- Lets three signal lamps be seen through the wall of a small black plastic box on a welding clamp.
- Opening: a notch in the wall, open at the rim. It is 7 mm wide at the rim and 10 mm deep, and both flanks lean inward by 4°.
- Wall: 2 mm thick at the rim; its outer face slopes inward by 1° away from the rim.
- The box's rim closes against a flat metal face.
- Clear liquid resin is poured into the box afterwards, and must not run out through the notch.
- Nothing may stand out beyond the wall's outer face.
- No load; spatter and dust outside.
- Quantity: 1,000 a year, one in each box.

A clear flat piece with straight edges needs no mould: it is laser-cut from 1.5 mm acrylic sheet, and the cut edges come out smooth enough to glue.

The outline follows the notch with 0.05 mm of gap on each flank and at the rim, and rests on the notch's floor. That is tight enough for glue to seal against the resin, and the leaning flanks let the piece drop in from the rim and centre itself. It measures 6.9 mm across the top and 5.5 mm at the bottom.

Thickness comes from the wall. Over 10 mm of depth the 1° slope takes 0.17 mm off the outside, so a full 2 mm sheet set upright would stand proud at the bottom. With 1.5 mm there is room to set it 0.3 mm in from the outer face, where it stays below the surface over its whole height.

The model, in CadQuery:

```python
"""Window."""

import math
import cadquery as cq

BOX_HIGH = 12
BOX_WALL = 2
WINDOW_Y = (6, 13)
WINDOW_THICK = 1.5
SHUT_OFF = 4  # degrees: the lean of the notch's flanks


def window_corners():
    deep = BOX_HIGH - BOX_WALL
    (y0, y1), lean, gap = WINDOW_Y, deep * math.tan(math.radians(SHUT_OFF)), 0.05
    return [(y0 + gap, -gap), (y0 + lean + gap, -deep), (y1 - lean - gap, -deep), (y1 - gap, -gap)]


window = cq.Workplane("XY").polyline(window_corners()).close().extrude(WINDOW_THICK)

result = window
```
